Between the motor flange and the rear cap of an electric cylinder, a jaw coupling turns at 3,000 rpm. This part encloses it and joins the two. Measure from the flange joint.
- The cap joint is at 76 mm.
- Flange and cap enter by 62.99 mm spigots, 3 and 8 mm long. Their shafts must line up within 0.1 mm.
- The coupling is 40 mm across and 66 mm long, starting at the datum.
- Four M8 screws run right through on a 56.5 mm square. Both neighbours have a 3 mm dowel position 35 mm from the axis, on the left as seen from the flange and 15° above the horizontal.
- The motor hub's M5 clamp screw, worked from above with a 4 mm key, lies at 12 mm, 14 mm to the same side of the axis as the dowels. It must be reachable with the motor on.
- Air must pass in and out, but fingers must not. A vent plug, M12 x 1 with a 15 x 1.8 mm head, is available.
- 500 a year, dry indoor use.

Alignment decides this part. Both spigots enter the same 63 mm bore, cut straight through in one chucking, so no second set-up can shift one register from the other. The bore is finished to H7, 63.00 to 63.03 mm. With the cap's spigot to h6 (at least 62.981 mm) and the flange's to h7 (at least 62.970 mm), play can shift them by 0.025 and 0.030 mm, together 0.055 of the 0.1 mm allowed. The outside is then milled to 75 mm square about the bore, from 6061. That leaves 6 mm at the flats and about 4 mm between the bore and the 9 mm screw holes. The coupling has 11.5 mm of air around it.

One hole in the top does two jobs. It is tapped M12 x 1, 12 mm from the centre line, so it is open from about 6.6 to 17.4 mm and a key passes straight down to the clamp screw at 14. The vent plug then closes it. A 16 mm counterbore, 4.5 mm deep, sinks the plug's head below the surface.

The dowels only set the angle. One stands in a close 3.03 mm hole at the flange end. At the cap end the hole is 3.15 mm, so the bore keeps the centring.

The model, in CadQuery:

```python
"""Coupling housing. z runs from the flange joint to the cap joint, y is up, and x is to the left as seen from the flange."""

import math
import cadquery as cq

CHAMFER = 0.5
EDGE = 0.3
DRILL_POINT = 118
BODY, BODY_R, BORE = 75, 7, 63
HOUSING_L = 76
BOLT_SQUARE = 56.5
DOWEL_R = 35
DOWEL_ANGLE = 15
DOWEL_HOLE, DOWEL_DEPTH, DOWEL_DRILL, DOWEL_DRILL_DEPTH = 3.03, 5.3, 2.8, 7  # a slip fit, shut in between two blind holes
CLOCKING_HOLE = 3.15  # goes on over a standing dowel, and leaves the centring to the register
TIE_HOLE = 9
ACCESS_D, ACCESS_CHAMFER, ACCESS_ASIDE, ACCESS_Z = 16, 1, 12, 12
ACCESS_DEPTH = 4.5
VENT_THREAD = 12


def polar(radius, angle):
    return radius * math.cos(math.radians(angle)), radius * math.sin(math.radians(angle))


def square(side):
    return [(sx * side / 2, sy * side / 2) for sx, sy in ((1, 1), (-1, 1), (-1, -1), (1, -1))]


CORNERS = square(BOLT_SQUARE)
DOWEL_AT = polar(DOWEL_R, DOWEL_ANGLE)


def point_length(d):
    return d / 2 / math.tan(math.radians(DRILL_POINT / 2))


def dowel_hole(d=DOWEL_HOLE):
    """The cutter for a dowel hole, with its mouth at the origin and its drill point up."""
    return (
        cq.Workplane("XZ")
        .polyline([
            (0, 0),
            (d / 2 + EDGE, 0),
            (d / 2, EDGE),
            (d / 2, DOWEL_DEPTH),
            (DOWEL_DRILL / 2, DOWEL_DEPTH),
            (DOWEL_DRILL / 2, DOWEL_DRILL_DEPTH),
            (0, DOWEL_DRILL_DEPTH + point_length(DOWEL_DRILL)),
        ])
        .close()
        .revolve(360, (0, 0, 0), (0, 1, 0))
    )


# body, bore and tie holes
housing = (
    cq.Workplane("XY")
    .box(BODY, BODY, HOUSING_L, centered=(True, True, False))
    .edges("|Z").fillet(BODY_R)
    .faces(">Z").workplane().hole(BORE)
    .edges(cq.selectors.RadiusNthSelector(-1)).chamfer(CHAMFER)
    .faces(">Z").workplane().pushPoints(CORNERS).hole(TIE_HOLE)
)

# access hole, from the top face into the bore
access = cq.Workplane("XZ", origin=(ACCESS_ASIDE, BODY / 2, ACCESS_Z))
housing = (
    housing
    .cut(access.circle(ACCESS_D / 2).extrude(ACCESS_DEPTH))
    .cut(access.circle(VENT_THREAD / 2).extrude(BODY / 4))
    .faces(">Y").edges("%CIRCLE").chamfer(ACCESS_CHAMFER)
)

# dowel holes, one in each joint face
housing = housing.cut(dowel_hole().translate((*DOWEL_AT, 0))).cut(
    dowel_hole(CLOCKING_HOLE).rotate((0, 0, 0), (1, 0, 0), 180).translate((*DOWEL_AT, HOUSING_L))
)

result = housing
```
